- Purpose: the top edge of a robot frame's long side web must become a seat for bolted-on slide beds and electrical panels.
- Datum: the web's outer face, its top edge and the middle of its length.
- Web: 6 mm steel. It ends 760 mm either side of the middle, where another plate carries on flush and starts to bend inward at 796 mm.
- Bed screws: M8, 11 mm outside the face, at ±425, ±600 and ±770 mm. They reach 13 mm below the seat.
- Panel screws: M6, on the same line, at ±340 mm.
- Two lifting bosses, 30 mm in diameter, stand on top at ±275 mm.
- Loads: about 7 kN down from one bed; 7.4 kN up at one boss if two of the robot's four carry it.
- 120 a year, used indoors.

This is a long, straight seat with a few threads, so it is flat bar: 40 x 12 mm S355, sawn to 1,590 mm and welded along the web.

The length is set by the frame's joint. The bar runs 35 mm past each end of the web, which bridges the butt joint, and it stops at 795 mm, just before the next plate bends away.

Twelve millimetres gives an M8 screw one and a half diameters of thread. The screw tips come out underneath, so the threads must stand beside the web. At 11 mm outside its face, an M8 hole leaves 7 mm for the fillet weld. The bar is set off-centre to suit, 22 mm outside the web and 12 mm inside, and the hole's centre is 11 mm from the bar's edge.

All eight holes are drilled and tapped after welding, because a long weld pulls the bar.

CAD program (CadQuery, mm):

```python
"""Side flange.

x = 0 is the middle of the web's length and z = 0 its top edge. y = 0 is the middle of the bar, 2 mm outside the web's outer face, and +y points outward.
The y values in the constants count from the robot's middle, where the web's outer face is at 698.
"""

import cadquery as cq

BAR = 12
SIDE_FLANGE_X = 795
FLANGE_WIDTH = 40
SIDE_FLANGE_Y = 700
BED_SCREWS = [(x, 164) for x in (425, 670, 900)] + [(x, 709) for x in (425, 600, 770)]
TRAY_SCREWS = [(340, 179), (340, 709)]
BOTH = (1, -1)


def both_ends(points):
    return [(end * x, y) for x, y in points for end in BOTH]


def flange(length, tapped):
    """Flat bar along x, with holes (thread, x, y)."""
    body = cq.Workplane("XY").box(length, FLANGE_WIDTH, BAR, centered=(True, True, False))
    for d, x, y in tapped:
        body = (
            body.faces(">Z")
            .workplane(origin=(0, 0, BAR))
            .pushPoints(both_ends([(x, y)]))
            .hole(d)
        )
    return body


result = flange(
    2 * SIDE_FLANGE_X,
    [(d, x, y - SIDE_FLANGE_Y) for d, at in ((8, BED_SCREWS[3:]), (6, TRAY_SCREWS[1:])) for x, y in at],
)
```
